Close the top of a small battery case for good: customers must not be able to open it, and the soft lithium pouch inside must not be scratched or pinched, even in a 1 m fall.

Zero is the case's rim, at the middle of its nose end, with y towards the tail. The case is 19.05 mm wide at the rim, with side walls 0.8 mm thick in PP and inner faces 8.74 mm from the middle. Each wall has three windows, 3.2 mm wide, centred at y 8, 20.5 and 33, from 0.7 to 2.2 mm below the rim. The closed part ends at y 40.6. The pouch is 16 mm wide and its top lies 0.7 mm below the rim. Two ribs on each side wall, at y 14 and 27, keep it within 0.1 mm of the middle; they end 3 mm below the rim. The whole case slides nose first under stops 0.85 mm above the rim. Annual need: 200,000.

Nobody should open it, so it snaps shut with square-backed hooks and needs no screws or glue. It is moulded in PP, 0.7 mm thick, which leaves 0.15 mm under the stops. A bevel across the nose leads it beneath them.

Six hooks drop into the windows. They are only 2.1 mm long and therefore stiff, so the case's thin walls give way outward as the lid goes on. Each barb stands out 0.4 mm, and its square back catches just under the window's upper edge.

There is only 0.74 mm between the pouch and the wall. The hooks begin 8.0 mm from the middle, level with the pouch's side, and their backs lean outward by 0.3 mm towards the tip, away from it. The case's ribs stop the pouch from sliding against them in a fall.

A notch above each barb lets a finger of the mould form the catch from above, so the tool needs no slide.

CAD program (FreeCAD, mm):

```python
"""Battery lid. Its origin is the middle of its nose's lower edge. Six square-backed hooks locate it and shut the tray for good."""

import FreeCAD as App
import Part
from FreeCAD import Vector

PLAY = 0.1
LEAD_IN = 0.3
CASE_WIDE = 19.2
CASE_WALL = 0.8
LID_THICK = 0.7
CASE_CORNER = 0.6
CASE_ROOT = CASE_WALL + 0.13  # the drafted walls at the floor
CELL_LONG = 36
CELL_Y = 3.4
LID_LONG = CELL_Y + CELL_LONG + 0.3 + CASE_ROOT
HOOK_YS, HOOK_WIDE, HOOK_LONG, HOOK_BARB, HOOK_CATCH = (8, 20.5, 33), 3, 2.1, 0.4, 0.7  # the lid's hooks; the catch lies so far under the rim
HOOK_RELIEF = 0.3  # their backs lean away from the cell; they are short and stiff, so that the tray's walls give way outward
HOOK_X = CASE_WIDE / 2 - CASE_WALL - 0.09


def both_sides(solids):
    return [*solids, *(s.mirror(Vector(0, 0, 0), Vector(1, 0, 0)) for s in solids)]


def prism(points, direction):
    return Part.Face(Part.makePolygon([*points, points[0]])).extrude(direction)


def along_x(outline, x0, x1):
    """An outline in y and z, drawn from x0 to x1."""
    return prism([Vector(x0, y, z) for y, z in outline], Vector(x1 - x0, 0, 0))


def hook_notches():
    """The air above the barbs of the lid's left hooks."""
    return [Part.makeBox(2, HOOK_WIDE + 2 * PLAY, HOOK_CATCH + 2, Vector(HOOK_X, y - HOOK_WIDE / 2 - PLAY, -HOOK_CATCH - 0.02)) for y in HOOK_YS]


def hook(y):
    catch = -HOOK_CATCH - 0.02
    outline = [
        (HOOK_X - LID_THICK, 0),
        (HOOK_X - LID_THICK + HOOK_RELIEF, -HOOK_LONG),
        (HOOK_X - 0.15, -HOOK_LONG),
        (HOOK_X + HOOK_BARB, catch - 0.3),
        (HOOK_X + HOOK_BARB, catch),
        (HOOK_X, catch),
        (HOOK_X, 0),
    ]
    return prism([Vector(x, y - HOOK_WIDE / 2, z) for x, z in outline], Vector(0, HOOK_WIDE, 0))


side = (CASE_WIDE - 0.15) / 2
plan = [
    Vector(-side + CASE_CORNER, 0.07, 0),
    Vector(side - CASE_CORNER, 0.07, 0),
    Vector(side, 0.07 + CASE_CORNER, 0),
    Vector(side, LID_LONG, 0),
    Vector(-side, LID_LONG, 0),
    Vector(-side, 0.07 + CASE_CORNER, 0),
]
lid = prism(plan, Vector(0, 0, LID_THICK))
lid = lid.cut(along_x([(0, LEAD_IN), (1.2, LID_THICK + 0.1), (0, LID_THICK + 0.1)], -CASE_WIDE, CASE_WIDE))  # a bevel leads it under the lugs
lid = lid.cut(both_sides(hook_notches()))
lid = lid.multiFuse(both_sides([hook(y) for y in HOOK_YS])).removeSplitter()

result = lid
Part.show(result)
```
